The last gear of a walking toy's drive also has to be half of its overload clutch: it passes 50 mN m to the crankshaft in normal walking, but must let go before the motor stalls at about 150, when a child holds the legs. It runs loose on a greased 3.8 mm steel shaft and meshes at 11.6 mm centres with a 10-tooth pinion, module 0.5, 20°, shifted +0.2, for a reduction of 3.6. With the gear's clutch-side face as datum, a hub fixed to the shaft, 10.4 mm across, stands 1 mm in front and can be shaped to match; behind, a spring of 6 mm inside diameter pushes the gear toward it with about 8 N, and 2.6 N more for each millimetre, from a seat whose nose begins at 6.1 mm. The pinion's teeth reach from 4.8 mm in front of the datum to 3.1 mm behind it. We make 100,000 toys a year.

A ratio of 3.6 gives 36 teeth. The wheel is 2.6 mm wide; at a slip torque of 120 mN m its teeth carry 120 / 9 = 13 N, or about 27 MPa with a form factor of 0.38. As the dogs ride out, the wheel moves back 0.8 mm and keeps 2.3 mm in mesh, which makes it about 31 MPa. Moulded acetal takes that and slides well on steel, in a 3.9 mm bore.

The clutch is six dogs on the front face, between radii of 2.8 and 4.8 mm, with flanks at 50° to the face. Steep enough to drive, they still climb out under overload. I estimate slip at 85 to 120 mN m for friction of 0.10 to 0.15, so it has to be tested with the chosen grease.

The dogs are 0.9 mm high, and the gear can move back 1.5 mm before it meets the spring seat, so they clear fully. A 5.6 mm hub behind the wheel centres the spring and lengthens the bore to 4.6 mm, which keeps the gear square.

CAD program (CadQuery, mm):

```python
"""Output gear. It is loose on the crankshaft; its dogs ride out of the hub's when the legs are held."""

import math
import cadquery as cq

PLAY = 0.1  # on the bore's diameter
MODULE = 0.5
PRESSURE = math.radians(20)
BACKLASH = 0.05
OUTPUT_TEETH = 36
CRANKSHAFT_MIDDLE_D = 3.8
OUTPUT_WHEEL = (0, 2.6)
CLUTCH_DISC = (-4.3, -1)
CLUTCH_TEETH, CLUTCH_RING, CLUTCH_FLANK = 6, (2.8, 4.8), 50  # the flanks' angle to the face sets the slip torque


def bore(diameter, start, end):
    """A hole about z with a lead-in at each end."""
    radius = diameter / 2
    return (
        cq.Workplane("XZ")
        .polyline([(0, start), (radius + 0.2, start), (radius, start + 0.3),
                   (radius, end - 0.3), (radius + 0.2, end), (0, end)])
        .close()
        .revolve(360, (0, 0), (0, 1))
    )


def involute(angle):
    return math.tan(angle) - angle


def half_tooth(teeth, radius):
    """Half the angle that a tooth spans at that radius."""
    base = MODULE * teeth / 2 * math.cos(PRESSURE)
    at_pitch = (math.pi / 2 - BACKLASH / MODULE) / teeth
    return at_pitch + involute(PRESSURE) - involute(math.acos(min(base / radius, 1)))


def spur(teeth, faces):
    """Involute teeth about z, one of them on +x."""
    pitch = MODULE * teeth / 2
    root, tip, base = pitch - MODULE * 1.25, pitch + MODULE, pitch * math.cos(PRESSURE)
    radii = [root, (base + tip) / 2 - 0.1, tip]

    def side(n, way):
        angles = [2 * math.pi * n / teeth + way * half_tooth(teeth, r) for r in radii]
        return [(r * math.cos(a), r * math.sin(a)) for r, a in zip(radii, angles)]

    outline = cq.Workplane("XY", origin=(0, 0, faces[0])).moveTo(*side(0, -1)[0])
    for k in range(teeth):
        rising, falling, following = side(k, -1), side(k, 1), side(k + 1, -1)
        outline = outline.threePointArc(rising[1], rising[2]).lineTo(*falling[2]).threePointArc(falling[1], falling[0])
        if k < teeth - 1:
            outline = outline.lineTo(*following[0])
    return outline.close().extrude(faces[1] - faces[0])


def dog(start, end):
    """A clutch tooth on +x with sloped flanks, rising from start to end. It is greased."""
    ramp = abs(end - start) * math.tan(math.radians(90 - CLUTCH_FLANK)) / 2
    top = start + (end - start) * 0.9

    def section(radius):
        half = radius * math.tan(math.pi / CLUTCH_TEETH / 2) - 0.02
        return [(half + ramp, start), (half - ramp * 0.8, top), (-half + ramp * 0.8, top), (-half - ramp, start)]

    inner, outer = CLUTCH_RING
    return (
        cq.Workplane("YZ", origin=(inner, 0, 0))
        .polyline(section(inner)).close()
        .workplane(offset=outer - inner)
        .polyline(section(outer)).close()
        .loft(ruled=True)
    )


result = spur(OUTPUT_TEETH, OUTPUT_WHEEL).union(
    cq.Workplane("XY", origin=(0, 0, OUTPUT_WHEEL[1])).circle(5.6 / 2).extrude(2)
)

tooth = dog(OUTPUT_WHEEL[0], CLUTCH_DISC[1])
for k in range(CLUTCH_TEETH):
    result = result.union(tooth.rotate((0, 0, 0), (0, 0, 1), (k + 0.5) * 360 / CLUTCH_TEETH))

result = result.cut(bore(CRANKSHAFT_MIDDLE_D + PLAY, OUTPUT_WHEEL[0], OUTPUT_WHEEL[1] + 2))
```
